- The core of a prosthetic fingertip, under a stretched silicone cover that must not creep off. With its cover the tip ends 48 mm from the joint.
- Datum: the joint's axis; x to the tip, y to the pad.
- Joint: a 3 mm dowel, fixed in a fork 9.6 mm wide, on which this part turns.
- A steel link 1.5 mm thick, with an eye of 2.1 mm radius, curls the tip. Its 2 x 8 mm pin, fixed in this part, stands 5.5 mm from the joint, 65° from x toward the pad. Seen from that pin, the link points at 98° with the finger shut and at 200° with it open.
- A force-sensing film, 8 x 6 x 0.3 mm, lies on the pad.
- Loads: 32 N on the pad or 44 N sideways, 36 mm from the joint. The first puts up to 400 N on the link's pin.
- Light weight matters. 600 a year.

Glass-filled nylon is enough here and lighter than aluminium. At 600 a year the part is milled from plate, without a mould: one outline, 9.2 mm thick, with flat sides that run in the fork.

The outline bends toward the pad, so the tip's centre lies 6.7 mm off the axis, as in a relaxed finger. The pad side is straight where the film lies. Shallow waists on back and pad give the cover something to grip. At the waist the sideways load gives 44 N x 26 mm on a section of 7.9 x 9.2 mm, about 10 MPa.

A slot 1.8 mm wide takes the link. Its floor leans 30°, which leaves the link free at 200° and clears its eye by about 0.4 mm. The ears beside the slot bear the pin over 6.2 mm: 400 N / (2 x 6.2) = 32 MPa. The pin is bonded into 2.03 mm holes. The joint's hole is 3.03 mm, to turn on the dowel.

CAD program (build123d, mm):

```python
"""Distal."""

import math
from collections import namedtuple
from build123d import *

Z = Vector(0, 0, 1)
Bore = namedtuple("Bore", "at way d depth kind through lead", defaults=("drill", True, 0.2))
PITCH = {2: 0.4, 2.5: 0.45, 3: 0.5, 4: 0.7}  # metric coarse
RUN = 0.03


def polar(radius, angle, centre=(0, 0)):
    return centre[0] + radius * math.cos(math.radians(angle)), centre[1] + radius * math.sin(math.radians(angle))


Size = namedtuple("Size", "proximal distal half_width nut screw wire seat_lean")
LONG = Size(40, 48, 9.2, 25, 28.4, 0.7, 15)
LUG_W = 9.2
CURL_ARM = 5.5
CURL_ANGLE = 65
CROSS_SLOT = 1.8
AXLE_D = 3
LINK_PIN_D = 2
LINK_PIN_SEAT = LINK_PIN_D + 0.03  # the thinnest pins are bonded, not pressed


def outline(*corners, mode=Mode.ADD):
    """A polygon whose corners (x, y, radius) are rounded."""
    points = [Vector(c[0], c[1]) for c in corners]
    ends, edges = [], []
    for k, (p, c) in enumerate(zip(points, corners)):
        radius = c[2] if len(c) > 2 else 0
        a, b = (points[k - 1] - p).normalized(), (points[(k + 1) % len(points)] - p).normalized()
        half = math.acos(a.dot(b)) / 2
        ends.append((p + a * radius / math.tan(half), p + b * radius / math.tan(half)))
        if radius:
            edges.append(Edge.make_three_point_arc(ends[-1][0], p + (a + b).normalized() * (radius / math.sin(half) - radius), ends[-1][1]))
    edges += [Edge.make_line(ends[k - 1][1], e[0]) for k, e in enumerate(ends) if (ends[k - 1][1] - e[0]).length > 1e-6]
    add(Face(Wire.combine(edges)[0]), mode=mode)


def belt(*circles, mode=Mode.ADD):
    """The outline that a belt takes anticlockwise round circles (x, y, radius); a negative radius makes a hollow."""
    normals, edges = [], []
    for a, b in zip(circles, circles[1:] + circles[:1]):
        normals.append(math.degrees(math.atan2(b[1] - a[1], b[0] - a[0]) - math.acos((a[2] - b[2]) / math.dist(a[:2], b[:2]))))
        edges.append(Edge.make_line(polar(a[2], normals[-1], a), polar(b[2], normals[-1], b)))
    for k, c in enumerate(circles):
        if c[2]:
            sweep = (normals[k] - normals[k - 1]) % math.copysign(360, c[2])
            edges.append(Edge.make_three_point_arc(*(polar(c[2], normals[k - 1] + sweep * t, c) for t in (0, 0.5, 1))))
    add(Face(Wire.combine(edges)[0]), mode=mode)


def block(xs, ys, zs, mode=Mode.ADD):
    """A box between three pairs of coordinates."""
    with Locations(tuple(sum(v) / 2 for v in (xs, ys, zs))):
        Box(*(abs(v[1] - v[0]) for v in (xs, ys, zs)), mode=mode)


def turned(profile, at=(0, 0, 0), way=Z, mode=Mode.ADD):
    """Revolves the corners (radius, height, rounding) about the line from at along way."""
    with BuildSketch(mode=Mode.PRIVATE) as half:
        outline(*profile)
    add(Plane(at, z_dir=way) * Solid.revolve(Plane.XZ * half.face(), 360, Axis.Z), mode=mode)


def tap_depth(b):
    """How deep the drill goes for a hole: beyond a blind thread by three pitches."""
    return b.depth + (3 * PITCH[b.d] if b.kind == "tap" and not b.through else 0)


def drill(bores):
    for b in bores:
        r = b.d / 2
        floor = [(0, b.depth)]
        if b.kind == "tap" and not b.through:
            core = r - PITCH[b.d] / 2
            floor = [(core, b.depth), (core, tap_depth(b)), (0, tap_depth(b) + 0.36 * core)]
        mouth = [(r + b.lead, 0), (r, b.lead)] if b.lead else [(r, 0)]
        turned([(0, 0), *mouth, (r, b.depth), *floor], b.at, b.way, Mode.SUBTRACT)


def pin_holes(width, *holes):
    """Reamed holes (x, y, d) through a piece that lies about z = 0."""
    return [Bore((x, y, width / 2), -Z, d, width, "ream") for x, y, d in holes]


def tip_drop(size):
    """How far the fixed 20 degree bend carries a fingertip toward its pad."""
    return (size.distal - 27) * math.sin(math.radians(20))


def distal_circles(size):
    return (0, 0, 5), (10, -6.7, -4), (0.42 * size.distal, 0.3, 4), (size.distal - 7.5, tip_drop(size) - 0.5, 3.2), (8.5, 8.4, -3.2), (*polar(CURL_ARM, CURL_ANGLE), 2.4)


DISTAL_HOLES = pin_holes(LUG_W, (0, 0, AXLE_D + RUN), (*polar(CURL_ARM, CURL_ANGLE), LINK_PIN_SEAT))
LINK_SLOT = Pos(0, 0.7) * Rot(0, 0, 30)  # the floor of the sawn slot in a distal segment
size = LONG

with BuildPart() as segment:
    with BuildSketch():
        belt(*distal_circles(size))
    extrude(amount=LUG_W / 2, both=True)
    with Locations(LINK_SLOT):
        block((-10, 16), (0, 10), (-CROSS_SLOT / 2, CROSS_SLOT / 2), Mode.SUBTRACT)
    drill(DISTAL_HOLES)

result = segment.part
```
